- Back half of the case of a plug-in test module. The user undoes two screws and pulls the module out by this part, against the grip of a 64-contact edge connector.
- Datum: on the instrument's back, at the instrument's mid-height and midway across the module; y up, z forward, so this part lies at negative z.
- The case's front half meets it at z = -31: 120 x 118 mm outside, centred on (0, -11), with a rebate for a lapped joint and threads for 2.9 mm screws at (±54, -60) and (±54, 38).
- Two M4 screws, heads 7.5 mm, spring washers 9 mm, at (-38, -49) and (30, 40). They must stay in the lid and lift 7 mm; a 7 mm clip on each shank stops them.
- The connector is centred on (0, -49).
- A fibre tray inside reaches back to z = -25.2.
- Rubber guards cover the sides back to z = -40. Their grooves for the lid's ribs are 2.2 x 65 mm, 0.9 mm deep, centred on (±53, -8).
- 8,000 a year; dust and knocks.

The pull should act in line with the connector, or the module tilts and jams. So the grip is a well of 40 x 24 mm, only 3 mm off the connector's centre. A 2.5 mm fin divides it, and finger and thumb pinch the fin from both sides. The well is 10 mm deep. With its 2 mm floor it ends 0.3 mm from the fibre tray, so it can go no deeper.

The lid is injection-moulded PC-ABS V0 with 2.2 mm walls and a 1.5 mm tongue that laps into the front half against dust.

Each M4 screw sits in a 9.5 mm well whose floor is 2.5 mm thick. Its 4.5 mm hole passes the shank but not the clip, which keeps the screw in the lid. The back face is at z = -37.5, so heads and face lie inside the guards. Low ribs, 0.8 mm high, hook the guards at the back.

CAD program (CadQuery, mm):

```python
"""Module lid."""

import cadquery as cq

RIB = 2
LAP = 1.5
BEVEL = 10
DRAFT = 1
PIN_DRAFT = 0.5
CLEAR = 3.4
HEAD_WELL = 6.4
MODULE_D, MODULE_W, MODULE_Y, MODULE_WALL, MODULE_SEAM = 40, 120, (-70, 48), 2.2, -31
SKIN = 2.5  # of the module's bumpers, over its front and back
MODULE_BACK = SKIN - MODULE_D
RAIL_HOOK_AT = (53, -8)
RAIL_HOOK = (2, 64, 0.8)
LID_SCREWS = [(x, y) for x in (-54, 54) for y in (-60, 38)]
NOSE_Y = -49
GRIP, GRIP_AT, GRIP_FIN = (40, 24, 10), (0, NOSE_Y - 3), 2.5  # a finger well, 3 mm below the connector's centre
CAPTIVE_SCREWS, WAVE_WASHER = [(-38, NOSE_Y), (30, 40)], (4.3, 9, 0.5)  # the washer is drawn down flat and locks the screw
CAPTIVE_SEAT = MODULE_SEAM - 2.5
CAPTIVE_D = 4


def rise(plan, z0, z1, spots, draft=0.0):
    """Extrudes a sketch from z0 to z1, narrowing by the draft."""
    up = 1 if z1 > z0 else -1
    plane = cq.Plane(origin=(0, 0, z0), xDir=(1, 0, 0), normal=(0, 0, up))
    return (
        cq.Workplane(plane)
        .pushPoints([(x, up * y) for x, y in spots])  # y is flipped when looking down
        .placeSketch(plan)
        .extrude(abs(z1 - z0), taper=draft)
    )


def block(size, z0, z1, spots=((0, 0),), r=1.0, draft=DRAFT):
    """Rectangular pads or pockets."""
    plan = cq.Sketch().rect(*size[:2])
    if r:
        plan = plan.vertices().fillet(r)
    return rise(plan, z0, z1, spots, draft)


def post(d, z0, z1, spots=((0, 0),), draft=PIN_DRAFT):
    """Round bosses or cored holes."""
    return rise(cq.Sketch().circle(d / 2), z0, z1, spots, draft)


def both_sides(spots):
    return [(side * x, y) for side in (-1, 1) for x, y in spots]


MODULE_H, MODULE_AT = MODULE_Y[1] - MODULE_Y[0], (0, sum(MODULE_Y) / 2)


def module_half(z, inset=0.0):
    """The case from its seam to z."""
    return block((MODULE_W - 2 * inset, MODULE_H - 2 * inset), MODULE_SEAM, z, [MODULE_AT], r=5 - inset)


inner = MODULE_BACK + MODULE_WALL

# the tongue of the lapped seam
tongue = module_half(MODULE_SEAM + LAP, MODULE_WALL / 2 + 0.1).cut(module_half(MODULE_SEAM + LAP, MODULE_WALL))

result = (
    module_half(MODULE_BACK)
    .faces("<Z")
    .edges()
    .fillet(2)
    .union(block(RAIL_HOOK, MODULE_BACK, MODULE_BACK - RAIL_HOOK[2], both_sides([RAIL_HOOK_AT]), r=0.8, draft=BEVEL))
    .cut(module_half(inner, MODULE_WALL))
    .union(tongue)
    .union(post(12.8, inner, MODULE_SEAM, CAPTIVE_SCREWS))
    .union(post(10, inner, MODULE_SEAM, LID_SCREWS))
    .union(block((GRIP[0] + 2 * RIB, GRIP[1] + 2 * RIB), inner, MODULE_BACK + GRIP[2] + RIB, [GRIP_AT], r=5 + RIB))
    .cut(block(GRIP, MODULE_BACK, MODULE_BACK + GRIP[2], [GRIP_AT], r=5))
    # pinched to pull the module
    .union(block((GRIP_FIN, GRIP[1] + 1), MODULE_BACK + GRIP[2], MODULE_BACK, [GRIP_AT], r=0, draft=PIN_DRAFT))
    .cut(post(WAVE_WASHER[1] + 0.5, MODULE_BACK, CAPTIVE_SEAT, CAPTIVE_SCREWS))
    .cut(post(HEAD_WELL, MODULE_BACK, CAPTIVE_SEAT, LID_SCREWS))
    .cut(post(CAPTIVE_D + 0.5, MODULE_SEAM, CAPTIVE_SEAT, CAPTIVE_SCREWS, 0))
    .cut(post(CLEAR, MODULE_SEAM, CAPTIVE_SEAT, LID_SCREWS, 0))
)
```
